- Carries the pen of a plotter and slides up and down with it, by 5 mm either way from mid-travel.
- Datum: pen axis x = y = 0, the plotter's arm toward -x; z = 0 at the underside of two fixed lugs. Heights are for mid-travel.
- Guides: two Ø4 hardened pins at x -10, y ±10, each standing in a lug 32 high and 9.2 wide.
- Pen: Ø9.5, up to 30 g, tip at z -34, side force about 1 N. It is changed by hand, and its tip may shake by 0.1 mm at most.
- Two springs, Ø5, round the pins, push the holder down from the lugs; they are 15 long at mid-travel.
- A servo arm, 2 thick, lifts the holder from below at z 49.3, between x -17.5 and -15.5.
- The bench is at z -37.
- 50 a year, light paper dust.

Little shake at the tip calls for guides far apart. The holder therefore reaches round the lugs with two yokes, and the seats for two bronze bushes lie 58 apart on one pin. With 0.03 of play in each, the tip moves about 0.05. The other pin runs in a slot, 4.8 × 4.03, which stops the holder turning and cannot bind if the pins' spacing is off.

- The lower yoke is 16 high, with pockets 10 deep for the springs. The yokes' faces also stop the slide at ±5.
- A half-round spine, about 3.2 thick, joins the yokes and cradles the pen.
- A nose 22 long and 16 wide has a slot, 9.8 wide, for a clamping jaw. The thumb screw's insert sits inside the slot, so clamping pulls it onto its shoulder.
- A boss at the top takes an M3 screw, whose head the servo arm lifts.

It is printed in PETG with the bores upright. The bush seats and the pin slot are then sized in one set-up, which keeps them in line.

The part in CadQuery (millimetres):

```python
"""Pen holder. Origin on the pen's axis, in the holder's underside, which is the brief's z -21 at mid-travel. Its two yokes reach over and under the fixed lugs."""

from math import asin, atan2, cos, degrees, hypot, sin, sqrt
import cadquery as cq

M3_CLEAR = 3.4
M3_INSERT_D, M3_INSERT_L = 4, 4  # heat-set inserts
LEAD_IN = 0.4  # chamfer at the mouth of seats
BASE_ROD_Z = 22
SEAT_FACE = 5
PLATE_T = 5
RIB_H = 3
POST_L = 25
KEEL_Z = BASE_ROD_Z + SEAT_FACE
LOWER_Z = KEEL_Z + RIB_H + PLATE_T  # this, UPPER_Z, ARM_Z and HOLDER_Z are heights above the bench
UPPER_Z = LOWER_Z + POST_L
ARM_Z = UPPER_Z - SEAT_FACE
SERVO_Y = 14.5
SERVO_Z = 29
HORN_L = 17.5
HORN_HUB_R = 3.5
HORN_TIP_R = 2
GUIDE_Y = 10
LUG_R = 4.6
LUG_Z = (-18, 14)
PIN_D = 4
PIN_PLAY = 0.03
PIN_CLEAR = 4.6
SLEEVE_D = 6
SLEEVE_L = 6
SLEEVE_LIP = 1
PIN_SLOT = 4.8  # a greased slot on the other pin keeps the holder from turning, whatever the pins' spacing
PEN_DOWN = 5
PEN_UP = 5
PEN_D, PEN_AHEAD = 9.5, 10
NOSE_L, NOSE_W, SLOT_L, SLOT_W, NOSE_BLEND = 22, 16, 16, 9.8, 5
NOSE_H = 16
HOLDER_Z = ARM_Z + LUG_Z[0] - PEN_UP - NOSE_H
YOKE_Z = ARM_Z + LUG_Z[1] + PEN_DOWN - HOLDER_Z
YOKE_TOP = YOKE_Z + SLEEVE_L + SLEEVE_LIP
LIFT_BOSS_D, LIFT_X, LIFT_HEAD_R = 10.4, -14.5, 2.75
HORN_TAPER = asin((HORN_HUB_R - HORN_TIP_R) / HORN_L)
LIFT_Z = ARM_Z + SERVO_Z + (HORN_HUB_R + LIFT_HEAD_R - SERVO_Y * sin(HORN_TAPER)) / cos(HORN_TAPER) - HOLDER_Z
SIDES = (-1, 1)


def seat(part, at, way, d, depth, lead=LEAD_IN):
    """The part with a hole from a face along way, with a lead-in at its mouth."""
    at, way = cq.Vector(at), cq.Vector(way)
    hole = cq.Solid.makeCylinder(d / 2, depth, at, way)
    mouth = cq.Solid.makeCone(d / 2 + lead, d / 2, lead, at, way)
    return part.cut(cq.Workplane(obj=hole)).cut(cq.Workplane(obj=mouth))


top = LIFT_Z + LIFT_BOSS_D / 2 + 1
pins = [(-PEN_AHEAD, s * GUIDE_Y) for s in SIDES]

holder = cq.Workplane("XY").circle(NOSE_W / 2).extrude(top)  # spine
for z0, z1 in ((0, NOSE_H), (YOKE_Z, YOKE_TOP)):  # yokes
    for x, y in pins:
        holder = holder.union(
            cq.Workplane("XY", origin=(x / 2, y / 2, z0))
            .slot2D(hypot(x, y) + 2 * LUG_R, 2 * LUG_R, degrees(atan2(y, x)))
            .extrude(z1 - z0)
        )
holder = holder.cut(cq.Workplane("XY").box(NOSE_W, 2 * NOSE_W, top, centered=(False, True, False)))

nose = (  # nose, blended into the spine
    cq.Workplane("XZ")
    .moveTo(0, 0)
    .lineTo(NOSE_L, 0)
    .lineTo(NOSE_L, NOSE_H)
    .lineTo(NOSE_BLEND, NOSE_H)
    .tangentArcPoint((NOSE_BLEND - sqrt(NOSE_BLEND**2 - 1), NOSE_H + NOSE_BLEND - 1), relative=False)
    .lineTo(0, NOSE_H + NOSE_BLEND - 1)
    .close()
    .extrude(NOSE_W / 2, both=True)
    .edges("|Z and >X")
    .fillet(1)
)
boss = (  # boss for the screw that the horn lifts
    cq.Workplane("YZ", origin=(LIFT_X, 0, LIFT_Z))
    .circle(LIFT_BOSS_D / 2)
    .extrude(-LIFT_X - PEN_D / 2)
)
cradle = (  # pen cradle and jaw slot
    cq.Workplane("XY")
    .moveTo(SLOT_L, -SLOT_W / 2)
    .lineTo((SLOT_W - PEN_D) / 2, -SLOT_W / 2)
    .threePointArc((-PEN_D / 2, 0), ((SLOT_W - PEN_D) / 2, SLOT_W / 2))
    .lineTo(SLOT_L, SLOT_W / 2)
    .close()
    .extrude(top)
)
holder = holder.union(nose).union(boss).cut(cradle)

for x, y in pins:
    holder = seat(holder, (x, y, YOKE_TOP), (0, 0, -1), PIN_CLEAR, YOKE_TOP - YOKE_Z, lead=0.2)
    holder = seat(holder, (x, y, NOSE_H), (0, 0, -1), SLEEVE_D, NOSE_H - SLEEVE_L, lead=0.3)  # spring pocket
for z in (0, YOKE_Z):  # seats of the two bushes, in line
    holder = seat(holder, (*pins[1], z), (0, 0, 1), SLEEVE_D, SLEEVE_L, lead=0.3)
holder = holder.cut(
    cq.Workplane("XY", origin=(*pins[0], 0)).slot2D(PIN_SLOT, PIN_D + PIN_PLAY, 90).extrude(SLEEVE_L)
)
holder = seat(holder, (LIFT_X, 0, LIFT_Z), (1, 0, 0), M3_INSERT_D, M3_INSERT_L + 3)
holder = seat(holder, (NOSE_L, 0, NOSE_H / 2), (-1, 0, 0), M3_CLEAR, NOSE_L - SLOT_L)
holder = seat(holder, (SLOT_L, 0, NOSE_H / 2), (1, 0, 0), M3_INSERT_D, M3_INSERT_L)  # clamping presses this insert onto its shoulder

result = holder
```
